At each end of a rover's rear bogie a sloping beam meets an upright foot plate that carries the wheel's drive. This part stiffens the corner beneath the beam.
- Datum: the corner where the beam's underside meets the foot's inner face. The beam rises inward at 12°, so the corner is 102° wide.
- Beam: aluminium tube, 25 mm wide, 50 mm deep, 2 mm wall. Foot: aluminium plate, 70 mm wide at its top and 102 mm round the axle, 8 mm thick. The two are already welded together, with a bead in the corner.
- The wheel's axle is 93 mm below the datum. The motor and its screws fill a circle of 46 mm radius about it.
- Load: 270 N upward at the wheel, 179 mm outside the foot's middle.
- Stones and sand; two a year.

The wheel tries to swing the foot's lower end outward, away from the beam, with 270 × 0.179 = 48 Nm, so the gusset is pulled. The beam alone resists that over its own depth at the foot, 51 mm. A gusset that reaches 38 mm further down makes it 89 mm, and the force at the top and bottom of the joint falls from about 950 N to 540 N.

I laser cut it from 4 mm 6061 plate, which welds to both neighbours, and set it upright on the beam's centre line. It runs 110 mm inward under the beam, so the force enters the 2 mm wall along a length and not at a point. Its lower end stays 55 mm above the axle, 9 mm clear of the drive.

The inner corner is cut off by 6 mm to pass over the bead that is already there. Both tips end in 5 mm lands, since a sharp point would burn away in welding.

CAD program (CadQuery, mm):

```python
"""Rear gusset. In the bogie's own plane, under the beam and against the foot.

X runs outward and Y up from the bogie's pivot, midway between its wheels; the corner under the beam lies at X 267, Y -82.3."""

import math
import cadquery as cq

FOOT_Y = 275
FOOT_T = 8
LEG_H = 50
JOINT_T = 4
REAR_DROP = 175
REAR_SLOPE = 12
GUSSET_L = 110
GUSSET_LOW = 55


def cos(a):
    return math.cos(math.radians(a))


def tan(a):
    return math.tan(math.radians(a))


x = FOOT_Y - FOOT_T


def under(at):
    return -at * tan(REAR_SLOPE) - LEG_H / 2 / cos(REAR_SLOPE)


result = (
    cq.Workplane("XY")
    .polyline([
        (x, under(x) - 6),
        (x - 6, under(x - 6)),
        (x - GUSSET_L, under(x - GUSSET_L)),
        (x - GUSSET_L, under(x - GUSSET_L) - 5),
        (x - 5, GUSSET_LOW - REAR_DROP),
        (x, GUSSET_LOW - REAR_DROP),
    ])
    .close()
    .extrude(JOINT_T)
)
```
